This plate is the moving floor of a motorised lab jack: a ball nut lifts it, and it pushes up three shafts that carry the table. Positions are x, y in mm from the screw's axis. The nut's 36 mm body passes up through the plate; its flange lies underneath, with four M6 screws on a 47 circle at 45 degrees. Ball bushes at (±30, -70) and (0, 70) have 28 mm bodies, 37 mm square flanges and four M4 screws on a 38 circle. Shaft supports on top, 8 mm thick at their M5 × 20 screws, are centred at (0, -38), with screws at ±20 in x, and at (±40, 26), with screws at ±20 in y. An M5 screw holds a switch post at (38, -41). A 2.9 mm cable hangs at (37, -29), and the plate slides along it. It lifts 320 N (300 N on the table and 20 N of table, shafts and supports), or 7.1 kN in a jam. We need 300 a year.

Bushes and nut must stand parallel, so I bore all their seats in one set-up, in a plate milled from 6061 and anodised with the seats masked. The bush flanges reach 88.5 mm from the axis, which makes the plate 180 mm long; it is 120 mm wide.

It is 15 mm thick. The support screws reach 12 mm into it and stay inside. Strength is ample: in a jam the shaft at (0, -38) takes 7.1 × 26 / 64 = 2.9 kN, and across the 36 mm bore, where 84 mm of width is left, that gives 2,900 × 38 / (84 × 15² / 6) = 35 MPa.

The nut's flange bears on the underside, so lifting doesn't load its screws. All threads go right through, which is simple to drill and tap. The cable hole is 7 mm, with 0.8 mm chamfers at both mouths, because an edge sliding along the cable would cut its sleeve.

The part in build123d (millimetres):

```python
"""Carriage plate."""

import math
from build123d import *

PLATE_W, PLATE_L, PLATE_T = 120, 180, 15
CORNER, EDGE = 1.5, 0.5  # chamfers of upright corners and of edges
FIXED = [(-30, -70, 0), (30, -70, 0), (0, 70, 180)]  # shafts: x, y, and the turn of their supports
MOVING = [(0, -38, 0), (40, 26, 90), (-40, 26, -90)]  # the third mirrors the second
CABLE_AT, CABLE_HOLE, CABLE_MOUTH = (37, -29), 7, 0.8  # mouth: chamfer where the carriage slides along the cable
SUPPORT_PITCH = 40
BUSH_D = 28
BUSH_PCD = 38
NUT_D = 36
NUT_PCD = 47
DOG_AT = (38, -41)
LOW = (Align.CENTER, Align.CENTER, Align.MIN)


def grid(dx, dy):
    return [(i * dx / 2, j * dy / 2) for i, j in ((1, 1), (-1, 1), (-1, -1), (1, -1))]


def four(pcd):
    """Four holes at 45 degrees on a bolt circle."""
    return grid(pcd / math.sqrt(2), pcd / math.sqrt(2))


def centres(shafts):
    return [(x, y) for x, y, _ in shafts]


def support_holes(shafts):
    return [(x + s * math.cos(math.radians(a)), y + s * math.sin(math.radians(a))) for x, y, a in shafts for s in (-SUPPORT_PITCH / 2, SUPPORT_PITCH / 2)]


def bush_holes(shafts):
    return [(x + u, y + v) for x, y, _ in shafts for u, v in four(BUSH_PCD)]


def block(width, length, height, corner=CORNER):
    """A block with chamfered corners and edges."""
    with BuildPart() as blank:
        Box(width, length, height, align=LOW)
        chamfer(blank.edges().filter_by(Axis.Z), corner)
        chamfer(blank.edges().filter_by(Plane.XY), EDGE)
    return blank.part


with BuildPart() as plate:
    add(block(PLATE_W, PLATE_L, PLATE_T))
    for places, d in ((centres(FIXED), BUSH_D), (bush_holes(FIXED), 4), (support_holes(MOVING), 5), (four(NUT_PCD), 6), ([DOG_AT], 5), ([CABLE_AT], CABLE_HOLE)):
        with Locations(*places):
            Hole(d / 2)
    Hole(NUT_D / 2)
    chamfer(plate.edges().filter_by(GeomType.CIRCLE).filter_by(lambda e: math.isclose(e.radius, CABLE_HOLE / 2)), CABLE_MOUTH)

result = plate.part
```
